People near a robot arm must see its state from every side. This part is the lit band round the top of the shoulder, between a plastic cap below and a cover above.

Heights are from the cap's top face, all on one axis.
- Below: a foam seal, Ø204 outside and 3 mm wide, 1.35 mm high when squeezed. A lip on the cap, 3 mm high, Ø197.4 at its root and Ø195.4 at its top, centres this part.
- Above: the cover's lower edge, Ø190 outside and Ø183 inside, at height 14.5. It is bonded on. Inside it is hollow.
- Behind: a ring of coloured lamps on a board of Ø186, its top at height 1.6. Single lamps should not show as dots.
- Splashes must stay out (IP54); knocks from elbows and trolleys.
- 0 to 45 °C.
- 400 a year.

The part must scatter light, take knocks and fit two different diameters. Opal polycarbonate does the first two, and injection moulding gives a clean ring that needs no machining or paint.

The shape follows from its neighbours: a plain cone from Ø204 at the seal to Ø190 at the cover, 13.15 mm high. Its slope of 28° releases it from the mould without further draft. The wall is 3 mm measured level, the same all round, so the light is even, and it matches the width of the foam seal. The bore at the foot is Ø198, which leaves 0.75 mm round the tapered centring lip; at the lip's top the gap is least, 0.4 mm.

A gate mark on a lit face would show as a dark spot. So a small tab, 7 × 6 mm and 2.4 mm thick, reaches inward from the top edge, and the plastic enters there. The cover hides it from above. From the side it stands behind the top 2.4 mm of the lit wall, and may show there as a faint shade 6 mm wide; if the first lit rings show it, the tab is cut off flush with the wall after moulding. There are no screws or clips in the ring, since they would throw shadows.

CAD program (FreeCAD, mm):

```python
"""Light ring. z = 0 is the cap's lower edge; the cap's top face, from which the brief gives heights, is at z = 67.5."""

import FreeCAD as App
import Part
from FreeCAD import Vector

SHELL = 2.5
GASKET_GAP = 1.35
CAP_POST = 65  # standoffs under the shoulder cap

SHOULDER_CAP_TOP = (102, CAP_POST + SHELL)
RING_TOP, RING_R, RING_WALL = 82, 95, 3
RING_TAB = (7, 6, 2.4)


def light_ring_outline():
    """The (radius, z) corners of the ring's section."""
    r, z = SHOULDER_CAP_TOP[0], SHOULDER_CAP_TOP[1] + GASKET_GAP
    return [(r - RING_WALL, z), (r, z), (RING_R, RING_TOP), (RING_R - RING_WALL, RING_TOP)]


def light_ring_cone(foot, top):
    return Part.makeCone(foot[0], top[0], top[1] - foot[1], Vector(0, 0, foot[1]))


def light_ring_room():
    (foot, _, _, top), (length, width, thick) = light_ring_outline(), RING_TAB
    tab = Part.makeBox(width, 2 * length, thick, Vector(-width / 2, top[0] - length, RING_TOP - thick))
    return light_ring_cone(foot, top).cut(tab)


ring = light_ring_cone(*light_ring_outline()[1:3]).cut(light_ring_room())

result = ring.removeSplitter()
Part.show(result)
```
